- A dark trim piece on the outside of a toy robot's forearm. One shape serves both arms: 200,000 a year.
- Datum: the forearm's upright axis, with x outward; heights run down from the shoulder.
- The forearm is round, with radii of 10.9 mm at −29.8, 12.3 mm at −37 and 11.3 mm at −44. Its wall is 1.6 mm.
- A window removes the wall beyond x = 3.7, from −28.7 to −45.1. Its corners have a radius of 3.6 mm. These are its sizes at the seam; a draft of 0.6° sets its upright edges back to x = 3.6.
- The arm's two halves close round the pad from front and back; their seam crosses the middle of the window.
- The pad should stand slightly proud and carry on the line of the seam.
- Loads: 90 N prising outward, 110 N pressing inward.

Fingernails will try to lift this piece, so it hooks behind the arm and needs no glue. It is moulded in black ABS, so the colour cannot wear off.

The pad follows the forearm's curve, 0.6 mm proud and 3 mm thick, with 0.1 mm of play in the window at the seam and 0.2 mm at its upright ends. It wraps less than half way round, so it leaves the mould straight outward.

At top and bottom a tab, 7 mm wide and 1.6 mm thick, reaches 1.3 mm past the edge and lies 0.15 mm behind the wall. The closing halves trap both. Pulled at the pad's middle, each takes 45 N about 0.7 mm from its root, which is 11 MPa in bending.

But a nail lifts one edge. At top or bottom a single tab then takes nearly all of the 90 N, which is 21 MPa, and ABS yields at about 45; a tab 1.05 mm thick would see 49. At an upright end, 8.5 mm beyond the tabs, 90 N bends the pad itself at 31 MPa; a pad 1.8 mm thick would see 87. That sets both thicknesses, which go inward, where the arm is hollow.

When pressed, the pad's two upright ends bear on the window's edges at about 3.5 MPa. But the pad also bends between them: 55 N on each end, centred 7.4 mm beyond the tabs, is 17 MPa. At 1.8 mm thick it would see 48 MPa, and fail the pressing load too. A groove 0.5 mm wide and 0.25 mm deep continues the arm's seam. The pad is the same in front of the seam's plane and behind it, so it fits either arm.

CAD program (CadQuery, mm):

```python
"""Forearm pad. Its ends bear on the edges of the arm's window, and a tab at top and bottom hooks behind the shell.

The origin is the shoulder's centre: x (u) runs outward, y (v) up, and z (w) square to the seam's plane. The forearm's axis stands at x = 24.
"""

import cadquery as cq

WALL = 1.6
RELIEF = 0.6
FAR = 45  # past every skin
FIST_U = 24
FIST = [(7, -22), (7.6, -25.5), (10.9, -29.8), (12.3, -37), (11.3, -44), (8, -49.5)]  # radius, v
PAD_U, PAD_TOP, PAD_BOTTOM, PAD_CORNER, PAD_TABS = 27.8, -28.8, -45, 3.5, 3.5
PAD_SEAM = 0.25  # the fine groove that carries the arm's seam down the pad
PAD_T, TAB_T = 3, 1.6  # pad and tabs each bear a nail that lifts one edge with 90 N


def fist_body(inset=0, count=11):
    """The smooth profile through FIST, moved inward by inset and turned about the forearm's axis; its join lies behind the axis."""
    curve = cq.Edge.makeSpline([cq.Vector(FIST_U + r, v, 0) for r, v in FIST])
    moved = []
    for k in range(count):
        point, tangent = curve.positionAt(k / (count - 1)), curve.tangentAt(k / (count - 1))
        moved.append((point.x + inset * tangent.y, point.y - inset * tangent.x))
    return (
        cq.Workplane("XY")
        .spline(moved)
        .lineTo(FIST_U, moved[-1][1])
        .lineTo(FIST_U, moved[0][1])
        .close()
        .revolve(360, (FIST_U, 0), (FIST_U, 1))
        .rotate((FIST_U, 0, 0), (FIST_U, 1, 0), 180)
    )


def band(top, bottom, half):
    return (
        cq.Workplane("XY")
        .box(FAR - FIST_U - 3, top - bottom, 2 * half, centered=(False, False, True))
        .translate((FIST_U + 3, bottom, 0))
    )


window = (
    cq.Workplane("XY")
    .box(FAR - PAD_U, PAD_TOP - PAD_BOTTOM, 32, centered=(False, False, True))
    .translate((PAD_U, PAD_BOTTOM, 0))
    .edges("|Z and <X")
    .fillet(PAD_CORNER)
)
groove = band(PAD_TOP + 1, PAD_BOTTOM - 1, PAD_SEAM).cut(fist_body(PAD_SEAM - RELIEF))

pad = fist_body(-RELIEF).intersect(window).cut(fist_body(PAD_T - RELIEF)).cut(groove)
for top, bottom in ((PAD_TOP, PAD_TOP - 1.8), (PAD_BOTTOM + 1.8, PAD_BOTTOM)):
    pad = pad.union(fist_body(0.8).intersect(band(top, bottom, PAD_TABS + 0.2)).cut(fist_body(WALL + TAB_T)))
for top, bottom in ((PAD_TOP + 1.3, PAD_TOP - 1.5), (PAD_BOTTOM + 1.5, PAD_BOTTOM - 1.3)):
    pad = pad.union(fist_body(WALL + 0.15).intersect(band(top, bottom, PAD_TABS)).cut(fist_body(WALL + 0.15 + TAB_T)))

result = pad
```
